We need four lugs a year that join a towed sonar vehicle's lifting frame to its hull frame. Measure from the body's axis and upright middle plane.

- Each lug is welded to a hoop with an outside radius of 492 mm. A 12 mm ring stands behind the middle of the hoop.
- The skin outside the hoop reaches radius 500. Its slot runs from 257 to 373 mm from the middle plane, and 14 mm to each side of the ring's mid-plane.
- The lifting frame's foot is a flat plate, 12 mm thick, parallel to the ring, with shims between: 3 mm as drawn, and from none to 6 mm as fitted. It starts 265 mm from the middle plane and has two 17.5 mm holes at radius 535, at 33° and 39° from upright.

The flooded vehicle weighs 44 kN, and in a jerk the frame lifts with 110 kN. Eight lugs share that: allow 14 kN on this one, straight up. Both weldments scatter by a few millimetres. Sea water.

The lug carries 14 kN from two bolts into a hoop, almost in the plane of the ring. A flat plate does that, so I cut it by laser from 12 mm aluminium 5052-H32, as thick as the ring that it stands over.

Its root follows the hoop at radius 492 and is about 131 mm long. The pull puts 14,000 / (131 × 12) = 9 MPa there. With 6 mm of shims it acts 18 mm out of the plate's plane, which adds 14,000 × 18 / (131 × 12² / 6) = 80 MPa at most. The softened metal beside the weld may yield from 65 MPa, so a jerk can strain the plate's faces a little; but a flat section folds only at 1.5 × 65 = 98 MPa of bending, so the lug holds. It spans 265 to 365 mm from the middle plane, which leaves 8 mm in the skin's slot at each end for the bead.

The top ends at radius 565, 30 mm beyond the bolt circle, and its corners are rounded to 12 mm. The 17.5 mm holes suit M16 bolts. Since both weldments scatter, the holes are drilled after welding, through those of the foot.

CAD program (FreeCAD, mm):

```python
"""Leg lug."""

from math import cos, hypot, radians, sin
import FreeCAD as App
import Part
from FreeCAD import Vector

PLATE = 12  # the lug, the ring under it and the foot
BODY_R = 500
SKIN = 8
SKIN_IN = BODY_R - SKIN
LUG_R, LUG_BOLT_R = 565, 535
LEG_LUG, LEG_BOLTS = (265, 365), (33, 39)
LUG_HOLE = 17.5  # drilled after welding: leave these holes out of the laser's outline


def polar(r, angle):
    return r * cos(radians(angle)), r * sin(radians(angle))


def lug_holes(angles):
    return [polar(LUG_BOLT_R, 90 - a) for a in angles]


span = LEG_LUG
angles = LEG_BOLTS
root = SKIN_IN
thickness = PLATE

ring = Part.makeCylinder(LUG_R, thickness).cut(Part.makeCylinder(root, thickness))
strip = Part.makeBox(span[1] - span[0], LUG_R, thickness, Vector(span[0], 0, 0))
plate = ring.common(strip)

# upright edges at the outer corners
corners = [
    e
    for e in plate.Edges
    if abs(e.CenterOfMass.z - thickness / 2) < 0.001
    and hypot(e.CenterOfMass.x, e.CenterOfMass.y) > LUG_BOLT_R
]
plate = plate.makeFillet(12, corners)

for x, y in lug_holes(angles):
    plate = plate.cut(Part.makeCylinder(LUG_HOLE / 2, thickness, Vector(x, y, 0)))

result = plate
Part.show(result)
```
